For a slide that is set by hand, users want to read the height to 0.1 mm without a gauge. The fixed rail carries a scale with a line every millimetre, running out to its right edge. We need the plate on the slider that is read against it. It is mounted flush with the scale on the slider's front face, with M1.6 threads 7 mm above and below the slider's middle, on a line 2.85 mm to the right of the scale's edge. Locking screws with 5 mm necks stand 12.7 mm above and below the middle. At the top stop, the middle of the plate is level with a scale line. It is wiped with solvents, and we make 60 machines a year.

Reading a tenth by eye between millimetre lines is guesswork, so the plate is a vernier: eleven lines 0.9 mm apart, covering 9 mm. Each step differs from the scale by 0.1 mm, and the line that meets a scale line gives the tenth, except at a few heights near the top, where that line is off the scale.

The lines lie evenly about the middle, so at the top stop the sixth one meets the scale. The first, sixth and last are 2.8 mm long, the others 1.5. All start at the left edge, 0.6 mm from the scale, since the plate is 4.5 mm wide.

The locking screws' necks leave 20.4 mm between them; the plate is 18 mm long. Its 1.8 mm holes at ±7 keep the screw heads clear of the outer lines at ±4.5.

It is laser-cut 304, 0.5 mm thick, with lines engraved 0.15 mm wide and 0.3 deep, which solvent can't remove.

The model, in build123d:

```python
"""Vernier."""

from build123d import *

CUT = Mode.SUBTRACT
SCALE_W = 4.5
SCALE_T = 0.5
TICK = (0.15, 0.3)
INDEX_L = 18
INDEX_PITCH = 14
CLEARANCE = {1.6: 1.8, 2: 2.2, 2.5: 2.9, 3: 3.4, 4: 4.5, 5: 5.5}


def span(size, middle=0):
    return middle - size / 2, middle + size / 2


INDEX_MARKS = [(0.9 * k - 4.5, -SCALE_W / 2, (1.5 if k % 5 else 2.8) - SCALE_W / 2) for k in range(11)]


def engraved_strip(low, high, holes, screw, marks):
    with BuildPart() as rule:
        with BuildSketch():
            with Locations((0, (low + high) / 2)):
                RectangleRounded(SCALE_W, high - low, 0.5)
            with Locations(*[(0, z) for z in holes]):
                Circle(CLEARANCE[screw] / 2, mode=CUT)
        extrude(amount=SCALE_T)
        with BuildSketch(Plane.XY.offset(SCALE_T)):
            for z, start, end in marks:
                with Locations(((start + end) / 2, z)):
                    Rectangle(end - start, TICK[0])
        extrude(amount=-TICK[1], mode=CUT)
    return rule.part


result = engraved_strip(*span(INDEX_L), span(INDEX_PITCH), 1.6, INDEX_MARKS)
```
